A motor-driven hook draws the lid of a benchtop centrifuge down onto its gasket by a bar on the lid. Coordinates are (in, up) in mm from the eye's centre when locked.
- Eccentric: 22 mm round, lifts the eye 8 mm to unlock and swings it 4 mm out at mid-stroke; 5.3 mm of room along its axis.
- Bar: from -4 to +2 in, top at 88, under a window 8 mm wide and 20 mm high. Unlocked, the hook must clear it.
- Fixed guide pin: 6 mm, at (5, 42). A spring pulls the hook inward against it, by a 4 mm pin at (-17, 52).
- Release cord: on a 4 mm pin at (-22, 68).
- Switch: plunger at (19, -17). It opens 0.8 mm higher, which must happen before the hook lets go.
- Mid-stroke pull: 2 N m / 4 mm = 500 N. It mustn't push the hook off.
- 37,500 closings; 3,000 a year.

Nose and ramp rub at every closing. I cut the hook by laser from 4.76 mm wear steel, which is 450 HB as delivered, so it needs no hardening afterwards. It is zinc plated. Steel this hard, about 1,500 MPa, takes up hydrogen in pickling and plating and can crack later under load, and this hook holds the lid. So it is cleaned without acid, and baked at 200 °C for 18 hours, starting within 4 hours of plating; that leaves its hardness as it was.

The edge that faces the guide pin is a 28° ramp. When the eye rises 8 mm, the ramp tips the hook by about 8°. That takes the nose from 4 mm beyond the bar to 2.7 mm clear of it.

The bar's far edge lies 2 mm past the eye's centre, so a pull on a square nose would swing the hook out. An undercut of 1.3° (2 in 88) would just balance that. I give it 3°, and a pull draws the nose in. At mid-stroke the eye stands 4 mm further out, and balance takes 3.9° (6 in 88). But there the ramp tips the hook in by 3.2°, which makes the undercut 6.2°, so the 500 N still draws the nose in.

The stem is 16 mm wide and stands 24 mm beside the pull: 500 x 24 / 203 mm³ = 59 MPa in bending.

A toe at the foot presses the switch. Swinging out by 2.4° lifts it 0.8 mm, while the nose is still over the bar.

The model, in FreeCAD:

```python
"""Hook. About its eye. The spring holds its ramp on the guide pin: as the eccentric sinks, the nose swings into the striker and draws the lid down."""

import FreeCAD as App
import Part
from FreeCAD import Vector
from math import radians, sin, sqrt, tan

PLATE = 3.04
HEAVY = 4.76
LOCK_AXIS = (1, 152)
THROW = 4
SHEAVE_D = 22
EYE_R = 17
CATCH_Z = 236
GUIDE_D = 6
RAMP = 28
UNDERCUT = 3
ARM_D = 4
STOP_R = 38
GUIDE_AT = (LOCK_AXIS[0] + (GUIDE_D + ARM_D) / 2, LOCK_AXIS[1] + STOP_R)
EYE = (LOCK_AXIS[0], LOCK_AXIS[1] - THROW)
HOOK_PIN = (-17, 52)
CORD_EYE = (-22, 68)


def rounded(corners):
    """The edges of an open path; a third number rounds that corner."""
    points = [Vector(c[0], c[1], 0) for c in corners]
    edges = []
    start = points[0]
    for i in range(1, len(corners) - 1):
        p = points[i]
        if len(corners[i]) > 2:
            r = corners[i][2]
            u = (points[i - 1] - p).normalize()
            v = (points[i + 1] - p).normalize()
            half = u.getAngle(v) / 2
            a = p + u * (r / tan(half))
            b = p + v * (r / tan(half))
            middle = p + (u + v).normalize() * (r / sin(half) - r)
            edges.append(Part.LineSegment(start, a).toShape())
            edges.append(Part.Arc(a, middle, b).toShape())
            start = b
        else:
            edges.append(Part.LineSegment(start, p).toShape())
            start = p
    edges.append(Part.LineSegment(start, points[-1]).toShape())
    return edges


nose, throat, tip, back, toe = CATCH_Z - EYE[1], -14, 6, -30, 26
under = lambda u: nose - (u + EYE[0] - PLATE) * tan(radians(UNDERCUT))  # a pull on the lid draws the nose further in
turn = App.Rotation(Vector(0, 0, 1), RAMP)
ramp = [Vector(GUIDE_AT[0] - EYE[0], GUIDE_AT[1] - EYE[1], 0) + turn.multVec(Vector(-GUIDE_D / 2, along, 0)) for along in (-22, 9)]

# where the back's lower edge, from (throat, 0) to (back, 48), leaves the round of the eye
dx, dy = back - throat, 48
square = dx**2 + dy**2
t = (-throat * dx + sqrt((throat * dx)**2 - square * (throat**2 - EYE_R**2))) / square
join = (throat + t * dx, t * dy)

edges = rounded([(0, -EYE_R), (toe, -EYE_R, 3), (toe, 8 - EYE_R, 3), (ramp[0].x, ramp[0].y), (ramp[1].x, ramp[1].y, 3), (throat, 60, 6), (throat, under(throat), 2.5), (tip, under(tip), 1),
                 (tip, nose + 5, 2), (-8, nose + 12, 6), (back, nose + 12, 8), (back, 48, 20), join])
edges.append(Part.Arc(Vector(join[0], join[1], 0), Vector(-EYE_R * sqrt(0.5), -EYE_R * sqrt(0.5), 0), Vector(0, -EYE_R, 0)).toShape())
hook = Part.Face(Part.Wire(edges)).extrude(Vector(0, 0, HEAVY))

hook = hook.cut(Part.makeCylinder(SHEAVE_D / 2 + 0.1, HEAVY + 2, Vector(0, 0, -1)))
for x, y in (HOOK_PIN, CORD_EYE):
    hook = hook.cut(Part.makeCylinder(4 / 2, HEAVY + 2, Vector(x, y, -1)))

result = hook
Part.show(result)
```
